Carry the magnetic encoder ring on a joint motor's shaft, six joints per robot, 600 a year, up to 4,800 rpm. Datum: the shaft's shoulder z = 0.

The shaft offers a 14.37 mm pilot, 2 mm long, then M14 x 0.5 up to its end at z = 7. Round it, up to z = 5, stands a fixed brake with an 18 mm bore, whose coil disturbs the readers. The ring is 44.5 x 32 x 2 mm and gets bonded on. The readers' faces are at z = 10.6, and the ring should run 0.4 mm below them.

Inside the ring a second one, 29 mm across, turns slowly on its own hub; its underside is at z = 7.4. The brake is serviced from this side, so the ring must come off whole and go back true.

The ring is bonded to this hub, and the hub screws onto the shaft, so service never breaks a bond. Free-cutting steel turns quickly at 600 a year, and a steel disc also screens the readers from the brake's coil.

A 17 mm nose reaches down into the brake's bore with 0.5 mm to spare all round and seats on the shaft's shoulder. It centres on the pilot with a 14.4 mm bore; the thread only pulls. The shaft's pilot, shoulder and thread are cut in one chucking. The ring's lip and seat lie on the hub's other side, so they are turned last, with the hub screwed onto an arbor made like the shaft's end. Thus the ring returns true.

The flange starts at z = 5.5, half a millimetre above the brake. The ring's seat is at z = 8.2, which puts its top at 10.2, and a 1 mm lip centres it.

Inside, the flange is dished to 30 mm across, down to z = 7, where the second ring turns freely. Two 1.5 mm holes take a pin spanner, once the second ring, which covers them, is off with its hub.

The model, in CadQuery:

```python
"""Motor ring hub; z = 0 is the flange's underside, 5.5 above the shaft's shoulder. Its nose reaches into the brake's bore, centres on the shaft and seats on its shoulder. A pin spanner takes it off with its ring; the steel screens the readers from the brake's coil."""

import cadquery as cq

BRAKE_T = 10
BRAKE_FOOT = 1.5
PILLAR_L = 15
MOTOR_RING, OUTPUT_RING, READER_GAP = (32, 44.5, 2), (18, 29, 1.5), 1.3  # nonius rings; their faces run 0.4 from the readers, which are 0.9 high
MOTOR_HUB_M = 14
SPANNER_PIN = 1.5
HUB_NOSE, HUB_PILOT, HUB_WEB = 5.5, (14.4, 2), 1.5

ENCODER_FACE = BRAKE_FOOT + PILLAR_L - BRAKE_T - 0.5 - READER_GAP
HUB_THREAD_Z = HUB_PILOT[1] - HUB_NOSE + 0.3

pilot, nose, thread, dish = HUB_PILOT[0] / 2, 8.5, MOTOR_HUB_M / 2, OUTPUT_RING[1] / 2 + 0.5
lip, rim, seat = MOTOR_RING[0] / 2 - 0.02, MOTOR_RING[1] / 2, ENCODER_FACE - MOTOR_RING[2]

hub = (
    cq.Workplane("XZ")
    .polyline([
        (pilot, -HUB_NOSE), (nose, -HUB_NOSE), (nose, 0), (rim, 0), (rim, seat), (lip, seat),
        (lip, seat + 1), (dish, seat + 1), (dish, HUB_WEB), (thread, HUB_WEB),
        (thread, HUB_THREAD_Z), (pilot, HUB_THREAD_Z),
    ])
    .close()
    .revolve(360, (0, 0, 0), (0, 1, 0))
)
hub = hub.faces("<Z").edges("%CIRCLE").chamfer(0.2)
hub = hub.edges("%CIRCLE").edges(cq.selectors.RadiusNthSelector(-1)).edges("<Z").chamfer(0.3)
hub = hub.faces(">Z").edges("%CIRCLE").edges(cq.selectors.RadiusNthSelector(-1)).chamfer(0.2)

spanner_holes = cq.Workplane("XY").polarArray(24 / 2, 0, 360, 2).circle(SPANNER_PIN / 2).extrude(HUB_WEB)

result = hub.cut(spanner_holes)
```
